- Lower part of a motion platform's junction box; 20 a year, indoors.
- Datum: centre of the floor's underside.
- Floor: M6 screws at x -45 and 95, y ±100; at x 15, y ±105; and at (70, 55). Press-in standoffs of 4.2 mm at x -113 and -63, y 0 and ±110; of 7.1 mm at x -38, y ±62.4.
- Wall at x -142.5: a separate plate with six cable glands. Their nuts reach inside over y ±81, z 24 to 121. It is held by 4.2 mm tapping screws at y ±94, z 22, 82 and 142. M6 earth screw at y -10, z 138.
- Wall at x +142.5: connector needing 112 x 35 mm at z 45, with M4 screws on 130 x 32 mm; seven sockets with 16 mm threads, 32 mm apart, at z 120.
- A flat rim, 285 x 265 mm, is welded on at z 167.
- Fitters reach in by hand.

Nearly everything here is a hole in a flat wall, so I cut one blank of 1.5 mm DC01 with all its holes and fold up four walls. The rim and the end walls fix the size: 285 x 265 x 167 mm.

The two 285 mm walls lap the ends of the others, with a 0.5 mm gap at each corner for the weld. Reliefs 4 mm high at the foot of the corners keep the folds from tearing into each other.

For the glands I cut one opening of 168 x 98 mm instead of six holes. It clears all six nuts by at least 0.7 mm, so the plate can be fitted with its glands already tightened. Six 3.2 mm pilot holes take its tapping screws.

The other end wall has the connector's cut-out and seven 16.3 mm holes. The walls' top and corner edges are broken by 0.3 mm, but the rim and the welds then cover them. The gland opening and the connector's cut-out stay uncovered while fitters reach in, and sharp edges there can cut their hands: I break these by 0.3 mm too, on both faces of the sheet, before the blank is folded.

The model, in CadQuery:

```python
"""Box body."""

import cadquery as cq

EDGE_BREAK = 0.3  # on the open cut edges of pieces that are too large to tumble
BOX_L, BOX_W, BOX_H, SHEET, BEND_R, CORNER_GAP = 285, 265, 167, 1.5, 1.5, 0.5
BOX_SCREWS = [(x, y) for x in (-45, 95) for y in (-100, 100)]
EARTH_AT = (-10, 138)
GLAND_PLATE, GLAND_PLATE_Z, GLAND_PLATE_EDGE = (204, 136), 82, 8
GLAND_CUT, GLAND_CUT_Z, TAPPING_PILOT = (168, 98), 72.5, 3.2  # the plate is bedded in sealant over this opening
BASE_EARTH = (70, 55)
DIN_X = 15
DIN_SCREW_Y = 105
POLES = 5
POLE_W = 5.2
TERMINAL_W = (POLES + 1) * POLE_W  # one leg's block and its earth terminal
SCREEN_X = -38
SCREEN_POST_D = 7.1
INLET_Z, INLET_CUT, INLET_SCREWS = 45, (112, 35), (130, 32)  # heavy-duty connector size 24B
SIGNAL_Z, SIGNAL_PITCH, SIGNAL_D = 120, 32, 16  # M12 panel sockets
SIGNALS = [(k - 3) * SIGNAL_PITCH for k in (2, 3, 1, 0, 4, 5, 6)]  # y: six encoders, then the limits
BOARD_X = -88
BOARD_HOLES = [(x, y) for x in (-25, 25) for y in (-110, 0, 110)]
CLEAR = {3: 3.2, 4: 4.5, 5: 5.5, 6: 6.6, 8: 9, 10: 11}
BOND_SCREWS = [(DIN_X, -DIN_SCREW_Y), (DIN_X, DIN_SCREW_Y), BASE_EARTH]
TRAY_HOLES = BOX_SCREWS + BOND_SCREWS
FOLD = BEND_R + SHEET  # outside radius of each bend
NOTCH = FOLD + 1  # the corner reliefs reach this high


def folded_tray(high):
    """Four walls folded up from one blank; the long walls lap the short ones."""
    tray = cq.Workplane()
    for plane, wide, long, lap in (("XZ", BOX_L, BOX_W, BOX_W - 2 * (SHEET + CORNER_GAP)), ("YZ", BOX_W, BOX_L, BOX_L)):
        half = wide / 2
        channel = (
            cq.Workplane(plane)
            .moveTo(-half, high)
            .lineTo(-half, FOLD)
            .tangentArcPoint((FOLD, -FOLD))
            .lineTo(half - FOLD, 0)
            .tangentArcPoint((FOLD, FOLD))
            .lineTo(half, high)
            .lineTo(half - SHEET, high)
            .lineTo(half - SHEET, FOLD)
            .tangentArcPoint((-BEND_R, -BEND_R))
            .lineTo(FOLD - half, SHEET)
            .tangentArcPoint((-BEND_R, BEND_R))
            .lineTo(SHEET - half, high)
            .close()
            .extrude(long / 2 - FOLD, both=True)
        )
        walls = (
            cq.Workplane(plane)
            .pushPoints([(side * (wide - SHEET) / 2, (NOTCH + high) / 2) for side in (-1, 1)])
            .rect(SHEET, high - NOTCH)
            .extrude(lap / 2, both=True)
        )
        tray = tray.union(channel).union(walls)
    return (
        tray.edges()
        .filter(lambda edge: edge.Center().z > NOTCH + EDGE_BREAK and edge.Length() > 2 * SHEET)
        .chamfer(EDGE_BREAK)
    )


STANDOFF_D = 4.2
STANDOFFS = [(BOARD_X + x, y) for x, y in BOARD_HOLES]
INLET_HOLES = [(i * INLET_SCREWS[0] / 2, INLET_Z + j * INLET_SCREWS[1] / 2) for i in (-1, 1) for j in (-1, 1)]
SCREEN_HOLES = [(0, -2 * TERMINAL_W), (0, 2 * TERMINAL_W)]
SCREEN_POSTS = [(SCREEN_X, y) for _, y in SCREEN_HOLES]
GLAND_PLATE_SCREWS = [(i * (GLAND_PLATE[0] / 2 - GLAND_PLATE_EDGE), GLAND_PLATE_Z + j * (GLAND_PLATE[1] / 2 - GLAND_PLATE_EDGE)) for i in (-1, 1) for j in (-1, 0, 1)]
FLOOR_HOLES = [(x, y, CLEAR[6]) for x, y in TRAY_HOLES] + [(x, y, STANDOFF_D) for x, y in STANDOFFS] + [(x, y, SCREEN_POST_D) for x, y in SCREEN_POSTS]
GLAND_WALL_HOLES = [(y, z, TAPPING_PILOT) for y, z in GLAND_PLATE_SCREWS] + [(*EARTH_AT, CLEAR[6])]
INLET_WALL_HOLES = [(y, SIGNAL_Z, SIGNAL_D + 0.3) for y in SIGNALS] + [(y, z, CLEAR[4]) for y, z in INLET_HOLES]

body = folded_tray(BOX_H)
for plane, x, holes in (("XY", 0, FLOOR_HOLES), ("YZ", -BOX_L / 2, GLAND_WALL_HOLES), ("YZ", BOX_L / 2 - SHEET, INLET_WALL_HOLES)):
    drills = cq.Workplane(plane, origin=(x, 0, 0))
    for a, b, d in holes:
        drills = drills.moveTo(a, b).circle(d / 2)
    body = body.cut(drills.extrude(SHEET))

# Both openings are broken on both faces of the sheet, for the fitters' hands
for x, z, size in ((BOX_L / 2 - SHEET, INLET_Z, INLET_CUT), (-BOX_L / 2, GLAND_CUT_Z, GLAND_CUT)):
    outline = cq.Sketch().rect(*size).vertices().fillet(2)
    body = body.cut(cq.Workplane("YZ", origin=(x, 0, z)).placeSketch(outline).extrude(SHEET))
    around = cq.selectors.BoxSelector(
        (x - 1, -size[0] / 2 - 1, z - size[1] / 2 - 1),
        (x + SHEET + 1, size[0] / 2 + 1, z + size[1] / 2 + 1),
        boundingbox=True,
    )
    body = body.edges("not |X").edges(around).chamfer(EDGE_BREAK)

result = body
```
